In a robot's forearm, a gearmotor turns a thin aluminium barrel. This part joins the two.

Distances are back from the end of the motor's shaft.

- Motor shaft: Ø8 mm, cross-drilled for a 3 mm hardened pin at 4.5.
- Barrel: seat Ø28.01 mm, outside Ø32 mm, with a matching 3 mm cross-hole. Its far end runs in two ball bearings of its own.
- Room: from 0.8 mm beyond the shaft's end to 8.5 mm behind it, where a fixed sensor cap begins.
- A cable coils closely round the barrel, so nothing may stand out of it.
- Torque 5 N m rated, 6.5 N m peak, in both directions.
- The barrel must run true with the shaft, and come off again for motor repair.
- Two a year, in a dry laboratory.

Shaft and barrel differ by 20 mm in diameter, and there is only 9.3 mm of length. A turned disc, 8.5 mm long, fills the gap. It is Ø27.96 mm outside with an 8.02 mm bore, so close fits on both centre the barrel on the shaft within (0.05 + 0.02) / 2 = 0.035 mm. So short a seat would still let the barrel rock about the pin; the bearings at its far end keep it in line.

One pin passes through barrel, hub and shaft and lies flush with the barrel. At the shaft, 6.5 N m gives 6500 / 8 ≈ 810 N on each side, or 115 MPa of shear in the 3 mm pin. A set screw would rely on friction or one flat under reversing torque.

The hub is the piece that grips the pin, so its hole is reamed to 2.98 mm. I choose C45 here, because a steel hole keeps its grip better than an aluminium one when the pin is driven out and in again.

The model, in OpenSCAD:

```openscad
// Barrel hub. z runs along the motor's shaft toward its end, which lies at z = 131.5.

$fn = 96;

SLIP = 0.04;  // pilots and spigots
GRIP_FIT = 0.02;
ROLL_SHAFT = 8;
ROLL_PIN_Z = 127;
BARREL_D = 32;
HUB_SEAT = 28;
BARREL_Z = 123.5;
HUB_END = 132;
LEAD = 0.5;

// Half the section of a turned ring; edges that face an end get a lead-in.
module half_section(z0, z1, outside, inside, lead = LEAD) {
    ro = outside / 2;
    ri = inside / 2;
    polygon([
        [ri + lead, z0], [ro - lead, z0],
        [ro, z0 + lead], [ro, z1 - lead],
        [ro - lead, z1], [ri + lead, z1],
        [ri, z1 - lead], [ri, z0 + lead]
    ]);
}

difference() {
    rotate_extrude()
        half_section(BARREL_Z, HUB_END, HUB_SEAT - SLIP, ROLL_SHAFT + 0.02);

    // roll pin, flush with the barrel
    translate([0, 0, ROLL_PIN_Z])
        rotate([90, 0, 0])
            cylinder(d = 3 - GRIP_FIT, h = BARREL_D, center = true);
}
```
